The round chamber of a melting furnace is closed at the top by a part that presses a ceramic fibre collar, and the heater under it, down into place. Heights are from the chamber wall's top edge.

- Wall: 177.4 mm outside, 1.2 mm steel, with four 2.7 mm pilot holes for 3.5 mm tapping screws, 6 mm below the edge, at 45° to front and sides.
- Collar: its 150 mm flange must be held with its top at +2.2 mm. A 118 mm neck rises from it to +6.2 mm, where the lid rests.
- The press squeezes a fibre gasket under the collar from 12 to 8 mm.
- A guard of 198 mm bore surrounds the chamber.
- At the rear, two hinge legs stand with inner faces 40 mm apart and front edges 88.5 mm from the axis.
- Expected temperature: 180 to 245 °C, with hot metal handled above.
- Removable for heater service. Yearly need: 3,000.

Pressing the flange all round and gripping the wall calls for a shallow cap with a hole in it. It is spun from stainless sheet, which stays bare, so there is no paint to burn where hot metal is handled.

The 119 mm bore clears the collar's neck by 0.5 mm a side and leaves a 15.5 mm wide band on the flange. The ring rests on that flange, 2.2 mm above the wall's edge. If it met the wall first, it could not squeeze the gasket.

The skirt has 0.4 mm of play a side round the wall. The cap is 14 mm high, so the skirt laps the wall by 11 mm and the screws sit well inside the overlap. Their 3.8 mm holes let the 3.5 mm screws through to bite in the wall.

Sheet of 0.8 mm keeps the outside diameter to 179.8 mm, which clears the hinge legs by about 0.8 mm. The inside corner radius is 2 mm, over twice the thickness, as spinning needs.

CAD program (FreeCAD, mm):

```python
"""Top ring."""

import FreeCAD as App
import Part
from FreeCAD import Vector

SHELL_D = 177.4
RING_T, RING_SKIRT, RING_R, RING_PLAY = 0.8, 14, 2, 0.4
RING_SCREWS, RING_SCREW_DROP, RING_HOLE = (45, 135, 225, 315), 9, 3.8
COLLAR_D = 118


def radial(angle, r, z):
    """A place on a cylinder, facing outward; the angle counts from the front."""
    turn = App.Placement(Vector(0, 0, 0), App.Rotation(Vector(0, 0, 1), angle))
    return turn * App.Placement(Vector(0, -r, z), App.Rotation(Vector(1, 0, 0), 90))


def holes(shape, d, places, depth):
    # each drill starts a little outside the wall
    drill = Part.makeCylinder(d / 2, 1.5 * depth, Vector(0, 0, -depth))
    return shape.cut([drill.transformed(p.toMatrix()) for p in places])


def rounded(d, bottom, top, r):
    """An upright cylinder with its top edge rounded."""
    body = Part.makeCylinder(d / 2, top - bottom, Vector(0, 0, bottom))
    rim = [e for e in body.Edges if abs(e.CenterOfMass.z - top) < 0.01]
    return body.makeFillet(r, rim)


def cap(d, height, t, r, hole):
    """A spun cap: its top lies on z = 0, its skirt hangs down."""
    outside = rounded(d, -height, 0, r + t)
    inside = rounded(d - 2 * t, -height, -t, r)
    bore = Part.makeCylinder(hole / 2, height + 2, Vector(0, 0, -height - 1))
    return outside.cut(inside).cut(bore)


RING_D, RING_BORE = SHELL_D + 2 * (RING_PLAY + RING_T), COLLAR_D + 1
RING_HOLES = [radial(a, RING_D / 2, -RING_SCREW_DROP) for a in RING_SCREWS]

ring = cap(RING_D, RING_SKIRT, RING_T, RING_R, RING_BORE)
ring = holes(ring, RING_HOLE, RING_HOLES, 2 * RING_T)

result = ring
Part.show(result)
```
